This part is the outer shell of a safety switch's head. It guides the door's key in, takes its knocks and covers the lock's wheel.

Heights are from the seat's underside. The seat is 30 mm square at its corners, where blocks 6.5 square stand 5 high. Between them lies a plate 26 x 23.6 x 4, with a drain notch 6 wide and 1.3 deep right through its back edge. Spigots 5.6 across and 9.5 high, tapped M3, stand on a 22 mm square; the screws are M3 x 25. Two cheeks reach 12.5 to each side and 23.85 high. Their tops have open spring pockets, which must be shut. They carry a loose axle, 25 long, at height 15, with a wheel 21 across.

The key is 13.6 wide from 17.9 to 20.4 and 11.1 wide up to 23.6, with an 8.8 wide groove between its two lower rails. It enters from the front, or from the top with the same section turned back about the axle. It may arrive 1 mm off.

Expect dust and coolant; water must run out at the back. We need 30,000 a year.

A door key can strike this shell whenever the guard shuts, so I want metal, and the two stepped slots would be slow to machine. Hot-chamber zinc casting forms them directly: the top slot in the die's opening direction, the front one with a single slide. Paint follows.

The shell is 30 mm square and 30.5 high, with walls of about 3 mm at front, back and top. Each slot leaves the key 0.2 mm a side. Its mouth opens to 16 mm and its ledges and rib are chamfered to catch a key that is off. A 3 mm rib fits the groove between the key's rails, so a screwdriver as wide as both rails cannot enter.

Bores of 5.9 locate the shell on the seat's spigots. Two ribs hang from the roof to 0.1 mm above the cheeks and shut the spring pockets. The side walls keep the axle in. A notch 6 x 1.2 at the back lets water out.

The model, in build123d:

```python
"""Head shell."""

from functools import cache
from build123d import *

DRAFT, FULL_DRAFT = 0.6, 1
HEAD_W, HEAD_H, HEAD_R, CORNER_W, CORNER_H, POCKET_W, POCKET_H = 30, 30.5, 2, 6.5, 5, 7, 2
HEAD_SCREW_PITCH = 22
SLOT_W, SLOT_NARROW, RIB_W, MOUTH_W, MOUTH_DEPTH, SLOT_LEAD = 14, 11.5, 3, 16, 1.2, 1.3
MOUTH_LOW, SLOT_LOW, RIB_TOP, SLOT_STEP, SLOT_TOP, MOUTH_TOP = 0.5, 2.6, 5.1, 5.7, 11, 12.3  # from the axle
HOOD_X = 26.4
HOOD_Y = 24
HOOD_H = 27.5
SPIGOT_D = 5.6
SPIGOT_H = 9.5
AXLE_H = 15
CHEEK_X = 8.35
DRAIN_W = 6
DRAIN_H = 1.2
SPRING_AT = 7.2
SPRING_SEAT = 3.3
CHEEK_TOP = AXLE_H + SPRING_AT + SPRING_SEAT / 2
CUT, ASIDE = Mode.SUBTRACT, Mode.PRIVATE


def drafted(sketch, plane, depth, draft=DRAFT):
    """The sketch on that plane, narrowing as it is drawn out along the plane's normal."""
    return plane * extrude(sketch, depth, dir=(0, 0, 1), taper=draft, mode=ASIDE)


def rounds(places, d):
    with BuildSketch() as sketch:
        with Locations(*places):
            Circle(d / 2)
    return sketch.sketch


def panes(*spans, r=0.5):
    """Rounded rectangles (x0, x1, y0, y1), each with its mirror image in x."""
    with BuildSketch() as sketch:
        for x0, x1, y0, y1 in spans:
            with Locations(*{(side * (x0 + x1) / 2, (y0 + y1) / 2) for side in (-1, 1)}):
                RectangleRounded(x1 - x0, y1 - y0, r)
    return sketch.sketch


def square(pitch):
    return [(x * pitch / 2, y * pitch / 2) for x in (-1, 1) for y in (-1, 1)]


def slot_section(lead):
    """The ledges open less sideways than upward, so that they bear a high key down and do not pinch it."""
    rib, ledge = RIB_W / 2 - 0.6 * lead, SLOT_NARROW / 2 + 0.4 * lead
    side = [(rib, RIB_TOP), (rib, SLOT_LOW), (SLOT_W / 2, SLOT_LOW), (SLOT_W / 2, SLOT_STEP + lead), (ledge, SLOT_STEP + lead), (ledge, SLOT_TOP)]
    with BuildSketch() as section:
        Polygon(*side, *[(-x, y) for x, y in side[::-1]], align=None)
    return section.sketch


def key_slot(face):
    """The stepped slot; its mouth, ledges and rib are chamfered. y runs from the axle, and the head's face lies at z = face."""
    with BuildPart() as slot:
        for w, low, top, z in ((MOUTH_W, MOUTH_LOW, MOUTH_TOP, face), (SLOT_W, SLOT_LOW, SLOT_TOP, face - MOUTH_DEPTH)):
            with BuildSketch(Plane.XY.offset(z)):
                with Locations((0, (low + top) / 2)):
                    Rectangle(w, top - low)
        loft(ruled=True)
        for lead in (SLOT_LEAD, 0):
            with BuildSketch(Plane.XY.offset(face - MOUTH_DEPTH - SLOT_LEAD + lead)):
                add(slot_section(lead))
        loft(ruled=True)
        extrude(slot.faces().sort_by(Axis.Z)[0], 1.8)
    return slot.part


def front_slot():
    return Plane.XZ.shift_origin((0, 0, AXLE_H)) * key_slot(HEAD_W / 2)


HEAD_SCREWS = square(HEAD_SCREW_PITCH)


def head_corners(width, r):
    """Four squares that reach so far into the head's corners."""
    inner = HEAD_W / 2 - width
    return panes((inner, HEAD_W, inner, HEAD_W), (inner, HEAD_W, -HEAD_W, -inner), r=r)


def head_block():
    return drafted(panes((-HEAD_W / 2, HEAD_W / 2, -HEAD_W / 2, HEAD_W / 2), r=HEAD_R), Plane.XY, HEAD_H)


def drain():
    """Lets water out at the back of the head"""
    return panes((-DRAIN_W / 2, DRAIN_W / 2, HOOD_Y / 2 - 1.5, HEAD_W))


@cache
def make_head_shell():
    with BuildPart() as shell:
        add(head_block())
        fillet(shell.faces().sort_by(Axis.Z)[-1].edges(), 0.5)
        with BuildSketch(mode=ASIDE) as hood:
            RectangleRounded(HOOD_X, HOOD_Y, 1)
            add(rounds(HEAD_SCREWS, 7.4), mode=CUT)
            fillet(hood.vertices(), 0.8)
        add(drafted(hood.sketch, Plane.XY, HOOD_H, FULL_DRAFT), mode=CUT)
        fillet(shell.edges().filter_by_position(Axis.Z, HOOD_H - 0.01, HOOD_H + 0.01), 0.3)
        add(drafted(panes((-HOOD_X / 2, HOOD_X / 2, -HOOD_Y / 2, HOOD_Y / 2), r=1), Plane.XY, CORNER_H, FULL_DRAFT), mode=CUT)
        add(drafted(head_corners(CORNER_W + 0.15, 0.5), Plane.XY, CORNER_H, FULL_DRAFT), mode=CUT)
        add(drafted(head_corners(POCKET_W, 3), -Plane.XY.offset(HEAD_H), POCKET_H, FULL_DRAFT), mode=CUT)
        add(drafted(rounds(HEAD_SCREWS, SPIGOT_D + 0.3), Plane.XY, SPIGOT_H + 0.2), mode=CUT)
        add(drafted(rounds(HEAD_SCREWS, 4), Plane.XY.offset(SPIGOT_H), HEAD_H - SPIGOT_H, FULL_DRAFT), mode=CUT)
        add(drafted(panes((CHEEK_X + 0.5, HOOD_X / 2 + 0.5, -1, 1)), -Plane.XY.offset(HOOD_H), HOOD_H - CHEEK_TOP - 0.1, FULL_DRAFT))  # shut the springs in
        add(drafted(drain(), Plane.XY, DRAIN_H), mode=CUT)
        add(front_slot(), mode=CUT)
        add(Plane.XY.offset(AXLE_H) * key_slot(HEAD_H - AXLE_H), mode=CUT)
    return shell.part


result = make_head_shell()
```
